This is the right half of the upper cover of a toy bird with a zipped pocket along its spine. Heights are from the floor, sideways sizes from the centre plane, and lengths from a cross plane, forward positive.

Neighbours, all sewn: the belly at 30 mm height; the head at 35 mm forward; the tail at 78 mm rearward; the right wing at 41 mm sideways, up to about 45 mm height; and the left half on the centre plane, ahead of and behind the pocket. The zip lies in a plane 58 mm high at the cross plane, falling 11° toward the tail. The pocket's thin lining ends at 30 mm height, about 19 mm to the side.

Owners pull a hard plastic case, 33 mm wide, through the mouth at every wash. Cats bite the outside. Yearly need: 100,000.

Grey-brown plush suits a back that cats bite and owners stroke. It is die cut and sewn.

The mouth is the part that wears, because the case rubs past it. So the plush doesn't stop at the zip. The back turns over a lip of 1.2 mm radius and ends at the zip's seam, 2 to 4 mm under the lip. There a separate strip of the same plush is sewn on, and runs down the pocket's wall as a facing, to the lining's edge at 30 mm height. It puts stout cloth where the case slides, and keeps the thin lining's seam well below the zip.

In one piece with the back, the facing couldn't be die cut. At the mouth's front corner the edge turns through about 90°, and from the lip to the lining is about 36 mm, as the pocket's wall runs forward under the back. So the lower edge would need at least 36 × π/2 = 57 mm more cloth than a flat piece has there. The short turn that the back keeps is within the plush's stretch, once its seam allowance is snipped at the corner.

The strip is a piece of its own, and is asked of the lining's designer: about 24 mm deep halfway along and 38 mm at the front, measured down the pocket's wall, plus 6 mm at each edge for the seams to back and zip above and to the lining below.

The mouth stands about 19 mm from the centre plane, which leaves room beside a case that is 16.5 mm to its side. Ahead of the pocket and behind it, the panel runs in to the centre plane and meets the left half.

CAD program (CadQuery, mm):

```python
"""Right back."""

import math
import cadquery as cq

PLUSH = 1.0
SEAM = 30  # height of the seam between back and belly
NECK = 35
TAIL = -78
WING_ROOT = 41
LIP_R = 1.2
BODY = [(-82, -5, 5, 28, 30, 32, 2.2), (-78, -6.5, 6.5, 27.5, 30, 32.5, 2.2), (-75, -15, 15, 22, 33, 41, 2.2), (-67, -25, 25, 13, 37, 48, 2.2),
        (-54, -32, 32, 4, 39, 52, 2.3), (-37, -38, 38, 1, 38, 55, 2.3), (-20, -43.5, 43.5, 0.5, 34, 58, 2.3), (0, -45, 45, 0, 31, 62, 2.2),
        (15, -44, 44, 0.5, 30, 64, 2.2), (27, -39, 39, 4, 31, 62, 2.2), (35, -33.5, 33.5, 9, 32, 58, 2.1), (41, -30, 30, 14, 33, 55, 2.1)]
POCKET = [(4.5, [(0, 17), (8, 17), (13.5, 14), (14.5, 3), (14.5, -12), (14.5, -28), (13.5, -42), (10, -46.5), (4.5, -47), (0, -47)]),
          (14, [(0, 20), (10, 20.5), (17, 18), (18.5, 4), (18.5, -14), (18.5, -31), (18.5, -45.5), (13, -50), (6, -50.5), (0, -50.5)]),
          (28, [(0, 22), (10, 22), (17.5, 18.5), (19.5, 4), (19.5, -15), (19.5, -32), (19, -46), (13.5, -51.5), (6, -53.5), (0, -54)]),
          (43, [(0, 28), (10, 27), (17, 18), (19, 3), (19, -16), (19, -32), (17, -45), (9, -53), (4.5, -63), (0, -70)]),
          (70, [(0, 1), (8, 0), (14, -5), (18.5, -11), (19, -21), (18.5, -31), (12, -40), (4.5, -50), (3, -63), (0, -71)])]
STOWED = 2
PADDLES = (0, 12, 26)  # a point on the sideways line about which the case tips in its pocket
ZIP_Z, ZIP_SLOPE = 58, 11  # height of the zip's plane at the cross plane, and its fall toward the tail


def stations(rows, count):
    """Rows at even steps, on a smooth curve that passes through the given ones and never overshoots them."""
    steps = [math.dist(a[:6], b[:6]) for a, b in zip(rows, rows[1:])]
    rates = [[(v - u) / h for u, v in zip(a, b)] for a, b, h in zip(rows, rows[1:], steps)]
    slopes = [rates[0], *([2 * p * q / (p + q) if p * q > 0 else 0 for p, q in zip(a, b)] for a, b in zip(rates, rates[1:])), rates[-1]]
    for i in range(count):
        s, k = i * sum(steps) / (count - 1), 0
        while k < len(steps) - 1 and s > steps[k]:
            s, k = s - steps[k], k + 1
        t, h = s / steps[k], steps[k]
        yield [(1 + 2 * t) * (1 - t) ** 2 * a + t * (1 - t) ** 2 * h * p + t * t * (3 - 2 * t) * b + t * t * (t - 1) * h * q
               for a, b, p, q in zip(rows[k], rows[k + 1], slopes[k], slopes[k + 1])]


def ring(row, count=20):
    """Points round one row's section."""
    place, start, end, low, widest, high, fullness = row
    points = []
    for k in range(count):
        angle = math.tau * (k - 2.5) / count
        c, s = math.cos(angle), math.sin(angle)
        r = (abs(c) ** fullness + abs(s) ** fullness) ** (-1 / fullness)
        across, z = (start + end + (end - start) * r * c) / 2, widest + r * s * (high - widest if s > 0 else widest - low)
        points.append(cq.Vector(-across, place, z))
    return points


def skinned(rings, inset, way):
    """A smooth solid through rings of points that follow each other along way, drawn in all over by inset."""
    wires, last = [], len(rings) - 1
    for i, points in enumerate(rings):
        behind, ahead = rings[max(i - 1, 0)], rings[min(i + 1, last)]
        rounds = [(points[(k + 1) % len(points)] - p).normalized() + (p - points[k - 1]).normalized() for k, p in enumerate(points)]
        points = [p - r.cross(a - b).normalized() * inset for p, r, a, b in zip(points, rounds, ahead, behind)]
        if i in (0, last):
            level = rings[i][0].dot(way) + (-inset if i else inset)
            points = [p + way * (level - p.dot(way)) for p in points]
        edge = cq.Edge.makeSpline(points, periodic=True, parameters=list(range(len(points) + 1)))
        wires.append(cq.Wire.assembleEdges([edge]))
    return cq.Workplane(obj=cq.Solid.makeLoft(wires))


def stuffed(inset=0.0):
    """The outside of the body; with inset, what lies that far under it."""
    return skinned([ring(row) for row in stations(BODY, 22)], inset, cq.Vector(0, 1, 0))


def pocket(grow=0.0):
    """The room that the case lies in, grown all over."""
    rows = stations([(z, *[v for spot in half for v in spot]) for z, half in POCKET], 18)
    halves = [(z, list(zip(flat[::2], flat[1::2]))) for z, *flat in rows]
    rings = [[cq.Vector(x, y, z) for x, y in half[:0:-1]] + [cq.Vector(-x, y, z) for x, y in half[:-1]] for z, half in halves]
    room = skinned([points[4:] + points[:4] for points in rings], -grow, cq.Vector(0, 0, 1))
    return room.rotate(PADDLES, (PADDLES[0] + 1, PADDLES[1], PADDLES[2]), -STOWED)


def opened_body(inset=0.0):
    """The body with its pocket."""
    return stuffed(inset).cut(pocket(inset))


def between(x=(-200, 200), y=(-200, 200), z=(-200, 200)):
    """The room between seams."""
    return cq.Workplane("XY").box(x[1] - x[0], y[1] - y[0], z[1] - z[0], centered=False).translate((x[0], y[0], z[0]))


def make_right_back():
    """Half the back. It turns over the mouth's lip and ends at the zip's seam, where the facing is sewn on."""
    above_zip = between(z=(0, 200)).rotate((0, 0, 0), (1, 0, 0), ZIP_SLOPE).translate((0, 0, ZIP_Z))
    return (
        opened_body()
        .edges().sort(lambda edge: edge.BoundingBox().zmin).last()
        .fillet(LIP_R)
        .cut(opened_body(PLUSH))
        .intersect(between((0, WING_ROOT), (TAIL, NECK), (SEAM, 100)))
        # under the zip the pocket's wall is left to the facing, a piece of its own; the cut reaches just past the plush
        .cut(pocket(PLUSH + 0.2).cut(above_zip))
    )


result = make_right_back()
```
